Five cables rise through the hollow axis of a robot's column and must be held where they enter the turning part, so that all their twist (±170°) is taken below.

Datum: the column's axis, with x pointing to the rear.
- Cables: four of 7 mm and one of 8 mm, evenly spaced on a 12 mm radius from angle 0°; the 8 mm one is at 144°.
- The turning part offers two M4 threads at x = 48, y = ±20 mm, with spacers 8 mm high.
- The fixed cable tube ends 4 mm below the spacers' tops and must not be touched.
- A motor stands from x = 66 mm on.
- On top lies a rubber pad, 68 × 42 mm with rounded ends, long side along x. Two M4 screws at x = ±27, y = 0 press it down. Rubber collars, 9.3 mm in diameter and 10.3 mm round the 8 mm cable, line the cable holes.

It sits inside the column, dry. Quantity: 300 a year.

This is a bracket and the floor of a gland at once: it must stay flat under the squeezed rubber and clear the tube 4 mm below. A flat plate does both. I choose aluminium 6061-T6, 6 mm thick, laser-cut, tapped and tumbled so that no sharp edge meets a cable.

A 70 mm disc supports the whole 68 mm pad. From it the outline runs out to a straight end at x = 56 mm, which surrounds the two 4.5 mm mounting holes and stays 10 mm short of the motor.

The cable holes are 9.5 mm, and 10.5 mm for the thicker cable. That leaves room for the rubber lining, so no cable touches metal. At least 4 mm of plate remains between neighbouring holes.

The gland's M4 screws go into threads in the plate, with more than eight turns in 6 mm. No nuts are needed underneath, where they could foul the fixed tube.

CAD program (CadQuery, mm):

```python
"""Harness holder."""

import math
import cadquery as cq

CLEARANCE = {3: 3.4, 4: 4.5, 5: 5.5, 6: 6.6, 8: 9, 10: 11}
TRUNK = 7
WRIST_TRUNK = 8
CABLE_ROOM = 2.5


def polar(radius, angle):
    return radius * math.cos(math.radians(angle)), radius * math.sin(math.radians(angle))


def grid(xs, ys):
    return [(x, y) for x in xs for y in ys]


HOLDER_D = 70
HOLDER_THICK = 6
HOLDER_SCREWS = grid((48,), (-20, 20))
HOLDER_CABLES = [polar(12, 72 * k) for k in range(5)]  # J1 power, J3 power, wrist trunk, J2 power, signal trunk
GLAND_SCREWS = grid((-27, 27), (0,))
GLAND_CABLES = tuple(zip((TRUNK, TRUNK, WRIST_TRUNK, TRUNK, TRUNK), HOLDER_CABLES))  # diameter, place
HOLDER_TAP = 4

tongue = (
    cq.Workplane("XY")
    .polyline([
        (0, -HOLDER_D / 2 + 2),
        *((x + 8, y + math.copysign(8, y)) for x, y in HOLDER_SCREWS),
        (0, HOLDER_D / 2 - 2),
    ])
    .close()
    .extrude(HOLDER_THICK)
    .edges("|Z").edges(">X")
    .fillet(5)
)

holder = (
    cq.Workplane("XY")
    .circle(HOLDER_D / 2)
    .extrude(HOLDER_THICK)
    .union(tongue)
    .faces(">Z").workplane(origin=(0, 0, 0))
    .pushPoints(HOLDER_SCREWS)
    .hole(CLEARANCE[4])
    .faces(">Z").workplane(origin=(0, 0, 0))
    .pushPoints(GLAND_SCREWS)
    .hole(HOLDER_TAP)
)

for d, at in GLAND_CABLES:
    holder = (
        holder.faces(">Z").workplane(origin=(0, 0, 0))
        .pushPoints([at])
        .hole(d + CABLE_ROOM)
    )

result = holder
```
